Two folding blades are carried on a drone's motor by this part and a plate above it. From the motor's top face and axis: a shaft head, 13.96 mm across, stands 2 mm high, and four M3 threads lie 12.5 mm out, 90° apart; the propeller's two screws take the pair at ±12.5 mm on one line. The blades turn on hardened pins, 6 mm across and 20 long, at ±24.5 mm on the same line. Each blade root is 17 mm across and 10 thick, between two 0.5 mm washers. Under the lower washer, an O-ring of 6 × 1.5 mm, squeezed to 1.2, gives friction. The upper plate takes the pins' other ends and half their load. It must be held so that the propeller stays whole off the motor. At 6,200 rpm each blade pulls outward with 2 kN, in rain and spray. 6,000 are needed a year.

The base takes 1 kN from each pin, half of the blade's pull. I mill it from 7075-T6 bar, which gives true pin holes without a forging die.

The base is 64 × 15 × 5 mm, and widens to 20 mm round the shaft's head. At a pin hole about 42 mm² remains, so the pull makes 24 MPa. The holes go right through, so they can be reamed and the pins pressed to a set height. A seat 9.7 mm wide and 0.9 deep holds each O-ring, which stands 0.3 mm proud when squeezed.

Between the blades rises a block 5.8 mm wide and 11.3 mm high: the root, two washers and that 0.3 mm. The upper plate clamps on it metal to metal, so the screws can't pinch the blades. Its ends stop 0.6 mm short of the roots. A tapped M3 hole in its middle holds the plate when the propeller is off. A 14 mm recess, 2.3 deep, centres the hub on the shaft's head.

The part in CadQuery (millimetres):

```python
"""Propeller hub."""

import cadquery as cq

SHAFT_HEAD_D = 14
PROP_SCREW, PIVOT_OUT, PIVOT_D = 12.5, 24.5, 6
HUB_L, HUB_W, HUB_T, HUB_BOSS_D, POST_D = 64, 15, 5, 20, 5.8
EYE_T = 10
WASHER_T = 0.5
CORD_FITTED = 1.2
CORD_SEAT_D = 9.7
CORD_SEAT = 0.9
EYE_Z = CORD_FITTED - CORD_SEAT + WASHER_T + EYE_T / 2
POST_H = EYE_Z + EYE_T / 2 + WASHER_T  # the screws clamp the plate on the hub's block, metal to metal
PILOT_DEEP = 2.3


def drill(top, depth, d, tap, tap_depth):
    """A tapped hole down the axis, with its drill point, and its thread at the major diameter."""
    return (
        cq.Workplane("XZ", origin=(0, 0, top))
        .polyline([
            (0, 0),
            (tap / 2, 0),
            (tap / 2, -tap_depth),
            (d / 2, -tap_depth),
            (d / 2, -depth),
            (0, -depth - 0.3 * d),
        ])
        .close()
        .revolve(360, (0, 0), (0, 1))
    )


PIVOT_PINS, PROP_SCREWS = [(PIVOT_OUT, 0), (-PIVOT_OUT, 0)], [(PROP_SCREW, 0), (-PROP_SCREW, 0)]

hub = (
    cq.Workplane("XY")
    .slot2D(HUB_L, HUB_W)
    .extrude(HUB_T)
    .union(cq.Workplane("XY").circle(HUB_BOSS_D / 2).extrude(HUB_T))
    .edges("|Z")
    .edges(cq.selectors.BoxSelector((-HUB_BOSS_D / 2, -HUB_W, -1), (HUB_BOSS_D / 2, HUB_W, HUB_T + 1)))
    .fillet(6)
)

block = cq.Workplane("XY", origin=(0, 0, HUB_T)).slot2D(2 * PROP_SCREW + POST_D, POST_D).extrude(POST_H)
hub = hub.union(block)

hub = (
    hub.copyWorkplane(cq.Workplane("XY", origin=(0, 0, HUB_T + POST_H)))
    .pushPoints(PROP_SCREWS)
    .hole(3.2)
)
hub = hub.cut(cq.Workplane("XY").circle(SHAFT_HEAD_D / 2).extrude(PILOT_DEEP))  # centres on the shaft's head
hub = (
    hub.copyWorkplane(cq.Workplane("XY", origin=(0, 0, HUB_T)))
    .pushPoints(PIVOT_PINS)
    .cboreHole(PIVOT_D, CORD_SEAT_D, CORD_SEAT)
)
hub = hub.cut(drill(HUB_T + POST_H, 10.5, d=2.5, tap=3, tap_depth=9))  # this screw keeps the propeller whole when it is off the motor

result = hub
```
